One hand lever at the back of a dust collector lifts its drum lid through a pair of links, swinging 190° with up to 100 N at the grip. Take the pivot as datum, with y up and z towards the machine's middle: the lever turns on a 5 mm rivet in a fork 5.4 mm wide, and with the lid shut the links' 5 mm rivet sits at x = -1.4, y = -15.9 mm. A soft push-on grip with a slot 60 mm deep, 15.4 × 5.4 mm at its mouth and narrowing by 1 mm each way to its bottom, goes on the end, and to keep knuckles off the machine its middle must stand at least 20 mm outward of the lever's plane, where a frame leg leaves 85 mm. We build 2,000 a year, for dusty rooms.

The fork sets the thickness: 5 mm of plate leaves 0.2 mm a side. Both rivets turn in 5.2 mm holes, 16 mm apart.

From the link rivet the handle runs 38 mm as a flat bar 15 mm wide, then bends 20° outward on a 10 mm inside radius, and goes on for 95 mm. The bend puts the grip's middle about 23 mm out of plane.

Pulled in its plane, 100 N at 103 mm from the link rivet gives 10,300/187.5 = 55 MPa. A careless sideways pull is worse: across the link rivet's hole only (16 - 5.2) × 5²/6 = 45 mm³ remains, and 10,300/45 gives 229 MPa. S355 leaves a factor of 1.5 on that.

Three pairs of barbs, 0.6 mm high, slope towards the tip, so the grip slides on and resists coming off. The blank is laser-cut, bent once and zinc-plated.

CAD program (CadQuery, mm):

```python
"""Rear lever handle."""

import math
import cadquery as cq

THROW = 16
OVER_CENTRE = 5
HANDLE_ANGLE = -50
HANDLE_L = 95
HANDLE_W = 15
HANDLE_T = 5
GRIP_AT = 35
HANDLE_KNEE, HANDLE_SPLAY, HANDLE_BEND = 38, 20, 10  # bent outward, to keep knuckles off the machine
PIN_HOLE = 5.2
BARB_H = 0.6
BARB_L = 4
BARB_PITCH = 10
BARBS = 3
CRANK_PIN = (-THROW * math.sin(math.radians(OVER_CENTRE)), -THROW * math.cos(math.radians(OVER_CENTRE)))


def handle_blade():
    """The handle beyond its bend, along x, with the barbs for the grip."""
    edge = HANDLE_W / 2
    blade = (
        cq.Workplane("XY")
        .box(HANDLE_L, HANDLE_W, HANDLE_T, centered=(False, True, True))
        .edges("|Z and >X")
        .fillet(2)
    )
    for k in range(BARBS):  # barbs keep the grip on
        x = GRIP_AT + (k + 1) * BARB_PITCH
        barb = (
            cq.Workplane("XY")
            .polyline([(x, -edge - BARB_H), (x + BARB_L, -edge), (x + BARB_L, edge), (x, edge + BARB_H)])
            .close()
            .extrude(HANDLE_T / 2, both=True)
        )
        blade = blade.union(barb)
    return blade


def handle_arm():
    """The handle from the crank pin outward, along x, with its bend."""
    r = HANDLE_BEND + HANDLE_T / 2
    root = cq.Workplane("XY").box(HANDLE_KNEE, HANDLE_W, HANDLE_T, centered=(False, True, True))
    bend = (
        cq.Workplane("YZ", origin=(HANDLE_KNEE, 0, 0))
        .rect(HANDLE_W, HANDLE_T)
        .revolve(HANDLE_SPLAY, (0, -r), (1, -r))
    )
    blade = handle_blade().rotate((0, 0, -r), (0, 1, -r), HANDLE_SPLAY).translate((HANDLE_KNEE, 0, 0))
    return root.union(bend).union(blade)


arm = handle_arm().rotate((0, 0, 0), (0, 0, 1), HANDLE_ANGLE).translate((CRANK_PIN[0], CRANK_PIN[1], 0))

handle = (
    cq.Workplane("XY")
    .pushPoints([(CRANK_PIN[0] / 2, CRANK_PIN[1] / 2)])
    .slot2D(THROW + HANDLE_W + 1, HANDLE_W + 1, 90 - OVER_CENTRE)
    .extrude(HANDLE_T / 2, both=True)
    .union(arm)
)

pin_holes = (
    cq.Workplane("XY")
    .pushPoints([(0, 0), CRANK_PIN])
    .circle(PIN_HOLE / 2)
    .extrude(HANDLE_T, both=True)
)

result = handle.cut(pin_holes)
```
